A floating mowing head hangs from a 20 mm square cross tube, its corners rounded by 2.5 mm, by two links, and this bracket holds the links' 8 mm pins. From the middle of the tube's top face, the lower pin is 27.2 mm ahead and 24.6 below, the upper one 33.8 ahead and 8.3 above, and a rubber bumper between the links needs a 5 mm tongue whose tip is 62.6 ahead and 4.6 below. The links' ears leave 60.8 mm, less a 1 mm bush flange at each side. One M8 screw comes up through the tube and clamps with 12 kN. A stump can push the head back with 660 N, 97 mm below the tube's middle. Wet, dusty; 500 a year.

Pins, seat and tongue all run straight across, so the bracket is one profile. I saw it from a 6061 extrusion and then ream and tap it in a jig.

It is 58 mm wide: with two 1 mm flanges, 0.8 mm of play is left between the ears. Bosses of 10 mm radius surround the pins.

One screw must not let it turn. The profile therefore hooks over the tube, bearing on its top and its front face. The stump gives 660 × 0.097 = 64 N m, while 12 kN acting 7.5 mm from the front end of the tube's flat top resists 90 N m. At the screw the body stands a little over 19 mm above the seat, which gives the M8 thread 2.4 diameters of aluminium.

The tongue grows from the front between the two bosses.

The part in build123d (millimetres):

```python
"""Link bracket. The origin is on the axis of the raised head's mowing spindle, level with the disc's lower face.
The front is -y, and the middle of the tube's top face lies at y 157, z 52."""

import math
from typing import NamedTuple
from build123d import *

HEAD_Y = -215
DISC_Z = 75  # lower face of the discs, heads on their upper stops
LINK_L = 86
LINK_WEB_T = 4
LINK_PIN_D = 8
HEAD_PIN_Y, LOWER_PIN_Z, UPPER_PIN_Z = 48, 54, 102
LOWER_RISE = 18
UPPER_RISE = 29
UPPER_DROP = 37.35
BRACKET_W = 58
BRACKET_BOSS_R = 10
BRACKET_TOP = 72
TONGUE_T = 5
BUMPER_D = 14
TUBE = 20
BAR_Y = -58
BAR_Z = 117
PITCH = {3: 0.5, 4: 0.7, 5: 0.8, 6: 1, 8: 1.25, 10: 1.5, 12: 1.5, 16: 1.5, 20: 1.5}
UP = (0, 0, 1)


def sin(angle):
    return math.sin(math.radians(angle))


def cos(angle):
    return math.cos(math.radians(angle))


def tan(angle):
    return math.tan(math.radians(angle))


def polar(radius, angle, at=(0, 0)):
    return (at[0] + radius * cos(angle), at[1] + radius * sin(angle))


def neighbours(corners):
    points = [Vector(c[0], c[1]) for c in corners]
    return [(p, (points[k - 1] - p).normalized(), (points[(k + 1) % len(points)] - p).normalized(), c[2] if len(c) > 2 else 0)
            for k, (p, c) in enumerate(zip(points, corners))]


def outline(corners):
    """A face through corners (x, y) or (x, y, radius)."""
    bends = []
    for p, back, on, r in neighbours(corners):
        half = back.get_angle(on) / 2
        bends.append((p + back * r / tan(half), p + (back + on).normalized() * (r / sin(half) - r), p + on * r / tan(half)) if r else (p, p, p))
    edges = []
    for (a, m, b), following in zip(bends, bends[1:] + bends[:1]):
        edges += [Edge.make_three_point_arc(a, m, b)] if (a - b).length > 1e-6 else []
        edges += [Edge.make_line(b, following[0])] if (b - following[0]).length > 1e-6 else []
    face = Face(Wire(edges))
    return face if face.normal_at().Z > 0 else -face


def slab(face, z0, z1, mode=Mode.ADD, on=Plane.XY):
    """Extrudes a face or a list of corners between two heights over a plane."""
    face = outline(face) if isinstance(face, list) else face
    extrude((on.offset(z0).location * face).faces(), z1 - z0, dir=on.z_dir, mode=mode)


class Bore(NamedTuple):
    at: tuple
    along: tuple
    d: float
    depth: float
    kind: str = "drill"  # drill, ream, tap or sink


def drill(bores):
    """Holes with the drill's point; a tapped hole's core runs three pitches past its thread, and a sunk one takes an ISO 10642 head."""
    tools = []
    for at, along, d, depth, kind in bores:
        r, end, wall = d / 2, depth, [(d / 2, -1), (d / 2, depth)]
        if kind == "tap":
            r, end = (d - PITCH[d]) / 2, depth + 3 * PITCH[d]
            wall += [(r, depth), (r, end)]
        if kind == "sink":
            wall[:1] = [(d + 0.1, -1), (d + 0.1, 0), (r, r + 0.1)]
        section = Plane.XZ.location * outline([(0, -1), *wall, (0, end + 0.6 * r)])
        tools.append(Plane(at, z_dir=along).location * Solid.revolve(section, 360, Axis.Z))
    add(tools, mode=Mode.SUBTRACT)


LOWER_PIN, UPPER_PIN = (HEAD_PIN_Y, LOWER_PIN_Z), (HEAD_PIN_Y, UPPER_PIN_Z)
LOWER_ROOT, UPPER_ROOT = polar(LINK_L, -LOWER_RISE, LOWER_PIN), polar(LINK_L, -UPPER_RISE, UPPER_PIN)


def bumper_place():
    """The bumper touches the lower link's web when the head is up, and the upper link's when it is down."""
    gap, fall = (BUMPER_D + LINK_WEB_T) / 2, UPPER_DROP - UPPER_RISE
    lower, upper = polar(gap, 90 - LOWER_RISE, LOWER_ROOT), polar(gap, fall - 90, UPPER_ROOT)
    y = (lower[1] - upper[1] + lower[0] * tan(LOWER_RISE) + upper[0] * tan(fall)) / (tan(LOWER_RISE) + tan(fall))
    return y, lower[1] + (lower[0] - y) * tan(LOWER_RISE)


BUMPER_Y, BUMPER_Z = bumper_place()
SEAT_Y, SEAT_Z = BAR_Y - HEAD_Y, BAR_Z + TUBE / 2 - DISC_Z  # the crossbar's middle and top, from the spindle


def bracket_corners():
    r, front, rear, root = BRACKET_BOSS_R, SEAT_Y - TUBE / 2, SEAT_Y + TUBE / 2, UPPER_ROOT[0] - BRACKET_BOSS_R
    return [(rear, SEAT_Z, 1), (rear, BRACKET_TOP, 4), (front - 8, UPPER_ROOT[1] + r, 10), (root, UPPER_ROOT[1] + r, r), (root, BUMPER_Z + TONGUE_T / 2, 3),
            (BUMPER_Y - 3, BUMPER_Z + TONGUE_T / 2), (BUMPER_Y - 3, BUMPER_Z - TONGUE_T / 2), (LOWER_ROOT[0] - r, BUMPER_Z - TONGUE_T / 2, 3),
            (LOWER_ROOT[0] - r, LOWER_ROOT[1] - r, r), (front, LOWER_ROOT[1] - r, 8), (front, SEAT_Z, 0.5)]


BRACKET_BORES = [*[Bore((BRACKET_W / 2, *root), (-1, 0, 0), LINK_PIN_D, BRACKET_W + 1, "ream") for root in (LOWER_ROOT, UPPER_ROOT)], Bore((0, SEAT_Y, SEAT_Z), UP, 8, 25, "tap")]

with BuildPart() as bracket:
    slab(bracket_corners(), -BRACKET_W / 2, BRACKET_W / 2, on=Plane.YZ)
    drill(BRACKET_BORES)

result = bracket.part
```
